Two lithium cells keep a robot's position memory alive while it is switched off, and this part holds them on the inside of an upright steel lid, 6 mm thick. The cells lie side by side, each 14.5 mm across and 26 mm long, 29.2 mm over both, on a foam pad that is 3 mm thick and should be squeezed to 2 mm. The lid covers a window 36 mm high, measured along the cells, through which they must pass with their holder, and 43 mm are free to each side of the pair's middle. The robot jolts at every stop, and a dealer changes the cells every few years. One per robot, 300 a year.

The cells must not slide out either way, and the foam has to stay squeezed. A hat-shaped strap does both: it crosses the two cells, its legs stand 30 mm apart beside them, and its top lies 16.5 mm above the lid. That is the cells' 14.5 mm plus 2 mm of foam, so tightening the screws sets the squeeze.

From the top a tab 10 mm wide bends down over each end of the pair. The tabs stand 27 mm apart, 1 mm more than the cells are long, and measure 29 mm outside, so they pass the window.

The strap is 1 mm DC01 sheet, 16 mm wide, laser cut and formed over a mandrel with inside radii of 1 mm. Each foot has a 3.4 mm hole for an M3 screw, 23.5 mm from the middle, where a driver passes beside the cells.

The part in CadQuery (millimetres):

```python
"""Cell clamp. A hat-shaped strap that presses the two cells into their foam pad, with a tab at each of their ends."""

import cadquery as cq

CLEAR = {3: 3.4, 4: 4.5, 5: 5.5, 6: 6.6, 8: 9, 10: 11, 12: 13.5, 14: 15.5}  # ISO 273 clearance holes

CELL_D, CELL_L = 14.5, 26
CELL_BED = 2
CLAMP_H = CELL_BED + CELL_D
CLAMP_W, CLAMP_T, CLAMP_INSIDE, CLAMP_L = 16, 1, 30, 58
CLAMP_TAB, CLAMP_SPAN = (10, 9), CELL_L + 1  # the end tabs: width, depth; between them
CLAMP_SCREWS = [(-23.5, 0), (23.5, 0)]

BEND_IN, BEND_OUT = CLAMP_T, 2 * CLAMP_T  # the radii of each bend
UP = (True, True, False)

half = CLAMP_INSIDE / 2 + CLAMP_T

# The strap: a hat on two feet, hollowed from below
tunnel = (
    cq.Workplane("XY")
    .box(CLAMP_INSIDE, CLAMP_W, CLAMP_H, centered=UP)
    .edges("|Y and >Z").fillet(BEND_IN)
)
strap = (
    cq.Workplane("XY")
    .box(2 * half, CLAMP_W, CLAMP_H + CLAMP_T, centered=UP)
    .edges("|Y and >Z").fillet(BEND_OUT)
    .union(cq.Workplane("XY").box(CLAMP_L, CLAMP_W, CLAMP_T, centered=UP))
    .edges("|Y")
    .edges(cq.selectors.BoxSelector((-half - 1, -1, CLAMP_T / 2), (half + 1, 1, 1.5 * CLAMP_T)))
    .fillet(BEND_IN)
    .cut(tunnel)
    .edges("|Y")
    .edges(cq.selectors.BoxSelector((-half, -1, -CLAMP_T / 2), (half, 1, CLAMP_T / 2)))
    .fillet(BEND_OUT)
)

# The end tabs, joined across the top of the strap
tab_plane = cq.Workplane("XY", origin=(0, 0, CLAMP_H - CLAMP_TAB[1]))
between = (
    tab_plane
    .box(CLAMP_TAB[0], CLAMP_SPAN, CLAMP_TAB[1], centered=UP)
    .edges("|X and >Z").fillet(BEND_IN)
)
tabs = (
    tab_plane
    .box(CLAMP_TAB[0], CLAMP_SPAN + 2 * CLAMP_T, CLAMP_TAB[1] + CLAMP_T, centered=UP)
    .edges("|X and >Z").fillet(BEND_OUT)
    .cut(between)
)

screw_holes = (
    cq.Workplane("XY", origin=(0, 0, -1))
    .pushPoints(CLAMP_SCREWS)
    .circle(CLEAR[3] / 2)
    .extrude(CLAMP_T + 2)
)

result = strap.union(tabs).cut(screw_holes)
```
